Design the near one of two lugs that hold a folding blade's hinge on a wooden plate. We build 2 a year.

From the hinge's axis, x forward and z up: the plate's top is at z −16 and its front edge at x 13. A closed, round-ended mortise, 20.2 × 5.2 mm in a 12 mm plate, is centred at x −5.5, 16.5 mm from the tool's middle plane. On that plane a 14 mm wide slot runs back from the plate's front edge, and its mouth, ahead of x 2.5, is 24 mm wide for the fork. The lug's inner face is 7 mm from that plane, and an 18 mm thrust washer rubs on it. The hinge turns on a steel sleeve, 9.97 mm across, which passes through the lug.

A fork's neck and nut, 18.5 mm across on the middle plane, rise at full stroke into the corner ahead of x 6 and below z −10. A carton blank lies at z 11.2, and nothing may touch it.

The lug takes up to 295 N, mostly forward. Dry indoor use.

The fork is wider than the space between the lugs, so this lug must give way at its lower front corner and still hold the sleeve over its full thickness. I rout it from 12 mm MDF with the inner face up, so hole, pocket, tenon and outline come from one set-up.

The pocket is 5 mm deep. It clears neck and nut by 2.7 mm sideways and leaves 7 mm of wood. It stays clear of the 10.1 mm hole, which bears on the sleeve with 295 / (10 × 12) = 2.5 MPa.

The top ends at z 10, which is 1.2 mm under the blank and leaves 5 mm over the hole. Its corners are rounded at 12 mm radius.

The tenon is 16 × 5 mm and 11.5 mm deep, flush with the outer face to meet the mortise. The rest of the lug's foot covers the mortise and stands on the plate as a shoulder. Glue holds the joint.

The part in CadQuery (millimetres):

```python
"""Hinge lug. The near one. It lies flat about its hole, with its inner face down: x is forward, y is the brief's z, and z = 0 is halfway through the board."""

import math
import cadquery as cq

BOARD = 12  # MDF
TENON_H = 11.5  # ends just short of the far face
TENON_LEAD = 1
RELIEF_R = 2.2  # lets square corners seat in routed ones
TOP_REAR = 59
TOP_L = 153
TOP_FRONT = TOP_REAR + TOP_L
SLOT_W = 14
FORK_ROOM = (10.5, 24)  # long and wide: the fork rises into the slot's mouth
HINGE_LUG_FOOT = 16
HINGE_X = 199
HINGE_HOLE = 10.1
HINGE_LUG_L = 29
HINGE_LUG_TOP = 10
HINGE_LUG_R = 12
HINGE_LUG_FRONT = TOP_FRONT - HINGE_X
HINGE_TENON_X, HINGE_TENON_L = -5.5, 16
HINGE_TENON_T = 5  # flush with the lug's outer face, so the top plate runs on unbroken beside the slot
LUG_ROOM_CORNER, LUG_ROOM_SLOPE = (5, -6), 25  # room for the fork's neck in each lug's inner face
LUG_ROOM_DEPTH = (FORK_ROOM[1] - SLOT_W) / 2
ROUTED_R = 2.5


def tenon(length, thickness):
    """Hangs under y = 0, with a lead-in at its end and reliefs at its root."""
    side = length / 2
    return (
        cq.Workplane("XY")
        .moveTo(-side, 0)
        .lineTo(side, 0)
        .threePointArc((side - RELIEF_R, -RELIEF_R), (side, -2 * RELIEF_R))
        .lineTo(side, TENON_LEAD - TENON_H)
        .lineTo(side - TENON_LEAD, -TENON_H)
        .lineTo(TENON_LEAD - side, -TENON_H)
        .lineTo(-side, TENON_LEAD - TENON_H)
        .lineTo(-side, -2 * RELIEF_R)
        .threePointArc((RELIEF_R - side, -RELIEF_R), (-side, 0))
        .close()
        .extrude(thickness)
    )


def lug_room():
    """Runs out past the lug's front and foot."""
    (rear, top), front, foot = LUG_ROOM_CORNER, HINGE_LUG_FRONT + 2 * ROUTED_R, -HINGE_LUG_FOOT - 2 * ROUTED_R
    return (
        cq.Workplane("XY")
        .polyline([(rear, top), (rear, foot), (front, foot), (front, top + (front - rear) * math.tan(math.radians(LUG_ROOM_SLOPE)))])
        .close()
        .extrude(LUG_ROOM_DEPTH)
        .edges("|Z")
        .fillet(ROUTED_R)
    )


tongue, room = tenon(HINGE_TENON_L, HINGE_TENON_T), lug_room()
lug = (
    cq.Workplane("XY")
    .box(HINGE_LUG_L, HINGE_LUG_TOP + HINGE_LUG_FOOT, BOARD, centered=(False, False, True))
    .translate((HINGE_LUG_FRONT - HINGE_LUG_L, -HINGE_LUG_FOOT, 0))
    .edges("|Z and >Y")
    .fillet(HINGE_LUG_R)
    .union(tongue.translate((HINGE_TENON_X, -HINGE_LUG_FOOT, BOARD / 2 - HINGE_TENON_T)))
    .faces(">Z")
    .workplane(origin=(0, 0, 0))
    .hole(HINGE_HOLE)
    .cut(room.translate((0, 0, -BOARD / 2)))
)

result = lug
```
